One panel a year carries 2.5 kg of electrics in an indoor robot. With x right and y forward from the robot's middle, it lies on 20 mm slotted rails at y -375, -180, -50 and 180. Posts 20 mm square pass it at (±85, -180), with 30 mm brackets inward, (±72, -30) and (-75, 180).

M4 pairs, 28 mm apart in x, centre on (-150, -110), (170, -228), (0, -110), (160, 60) and (158, -110). Further M4 points are (-178, -351), (-178, -211), (-162, 66), (-112, 66), (-75, -283) and (105, -283). M3 points are (-9, -332) and (19, -332), plus a circuit board's, centred on (25, 85): x 0 and ±90 at y ±65, and (±53, -5). A 0.9 kg battery, 58 x 160 mm, is strapped down at (-138, -281) in a tray 62.8 mm wide. Bumps double all weights.

Live terminals stand right above this panel, so it should insulate. ABS sheet, 3 mm thick and laser-cut, does that and needs no tooling. It measures 390 x 575 mm and is held by six M5 screws, two each on the rear, middle and front rails; on the rail at y -180 it only rests.

The battery is the heaviest item and lies in a bay 175 mm wide between rails. Doubled, it weighs 18 N. Taking only a strip as wide as the battery, the bending is 18 x 175 / 8 = 394 N mm on 58 x 3² / 6 = 87 mm³, or 4.5 MPa. Four slots let two 20 mm straps pass round battery and floor.

The posts pass through openings with 2 mm of play on each side; the front one is a notch in the edge. Sixteen rounded windows between the screw points take out nearly a third of the sheet, about 0.2 kg.

CAD program (CadQuery, mm):

```python
"""Floor. Carries the electrics on the four rear rails; the posts pass through it."""

import cadquery as cq

SIDES = (-1, 1)
CLEAR = {2.9: 3.4, 3: 3.4, 4: 4.5, 5: 5.5, 6: 6.6, 6.35: 6.8}
PRINT_PLAY = 0.4
PLATE = 3
P = 20
HALF = P / 2
BRACKET = 30
FRAME = 375  # middle to the centre line of the outer rails
CROSS_Y = 180
FLOOR_X = 195
FLOOR_SCREW_X = 186
STACK_Y = 50
GUIDE_X, GUIDE_Y = 72, 80  # the posts at (±72, -30): out from x = 0, and back from STACK_Y
MID_Y = STACK_Y - GUIDE_Y - P
MAST_X = 85
FRONT_POST_U = 75
CASE_AT = (15, -368)
CASE_SCREWS = [(-90, 85), (90, 85)]
COMPUTER_AT = (-10, 36)
POWER_AT = (25, 85)
POWER_SCREWS = [*[(x, y) for x in (-90, 0, 90) for y in (-65, 65)], (-53, -5), (53, -5)]
BATTERY_AT, BATTERY_SIZE = (-138, -281), (58, 160, 46)
TRAY_WALL = 2
TRAY_EAR = (-40, 70)
STRAP_Y, STRAP_SIZE = (-42, 42), (20, 1.5)
FUSE_AT, SWITCH_AT, CONTACTOR_AT, CONVERTER_AT = (-150, -110), (170, -228), (0, -110), (160, 60)
SCORER_AT = (158, -110)
UNIT_SCREW = 14  # half the pitch of the two screws under each bought unit
RACK_AT = (-137, 40)


def shifted(points, by):
    return [(x + by[0], y + by[1]) for x, y in points]


def rounded(points, size, radius):
    """A block with rounded upright edges at each point, as thick as the plate."""
    return cq.Workplane("XY").pushPoints(points).rect(*size).extrude(PLATE).edges("|Z").fillet(radius)


def punch(points, d):
    return cq.Workplane("XY").pushPoints(points).circle(d / 2).extrude(PLATE)


FLOOR_SCREWS = [(side * FLOOR_SCREW_X, y) for side in SIDES for y in (-FRAME, MID_Y, CROSS_Y)]
FLOOR_WINDOWS = [((0, -12), (100, 44)), ((140, -12), (84, 44)), ((-137, -8), (84, 44)), ((-130, 125), (96, 66)), *[((x, y), (72, 48)) for x in (-20, 70) for y in (46, 116)],
                 ((-75, -110), (76, 80)), ((72, -110), (70, 80)), ((15, -222), (200, 44)), ((156, 132), (54, 60)), ((15, -288), (150, 44)),
                 ((-52, -340), (56, 36)), ((78, -340), (80, 36)), ((160, -318), (46, 70))]
UNIT_SCREWS = [(-UNIT_SCREW, 0), (UNIT_SCREW, 0)]
TRAY_SCREWS = [(TRAY_EAR[0], side * TRAY_EAR[1]) for side in SIDES]
STAND_SCREWS = [(side * 25, 26) for side in SIDES]
COMPUTER_SCREWS = shifted(UNIT_SCREWS, COMPUTER_AT)
STRAP_X = BATTERY_SIZE[0] / 2 + PRINT_PLAY + TRAY_WALL

part = rounded([(0, (CROSS_Y - FRAME) / 2)], (2 * FLOOR_X, FRAME + CROSS_Y + P), 4)
part = part.cut(rounded([(side * (MAST_X - BRACKET / 2), -CROSS_Y) for side in SIDES], (P + BRACKET + 4, P + 4), 2))
part = part.cut(rounded([(side * GUIDE_X, MID_Y + P) for side in SIDES], (P + 4, P + 4), 2))
part = part.cut(rounded([(-FRONT_POST_U, CROSS_Y + 4)], (P + 4, P + 12), 2))
for spot, size in FLOOR_WINDOWS:
    part = part.cut(rounded([spot], size, 10))
part = part.cut(
    cq.Workplane("XY")
    .pushPoints(shifted([(side * (STRAP_X + 1), y) for side in SIDES for y in STRAP_Y], BATTERY_AT))
    .rect(4, STRAP_SIZE[0] + PRINT_PLAY)
    .extrude(PLATE)
)
part = part.cut(punch(FLOOR_SCREWS, CLEAR[5]))
part = part.cut(punch([*[point for at in (FUSE_AT, SWITCH_AT, CONTACTOR_AT, CONVERTER_AT, SCORER_AT) for point in shifted(UNIT_SCREWS, at)],
                       *shifted(TRAY_SCREWS, BATTERY_AT), *shifted(STAND_SCREWS, RACK_AT), *shifted(CASE_SCREWS, CASE_AT)], CLEAR[4]))
part = part.cut(punch([*shifted(POWER_SCREWS, POWER_AT), *shifted(COMPUTER_SCREWS, CASE_AT)], CLEAR[3]))

result = part
```
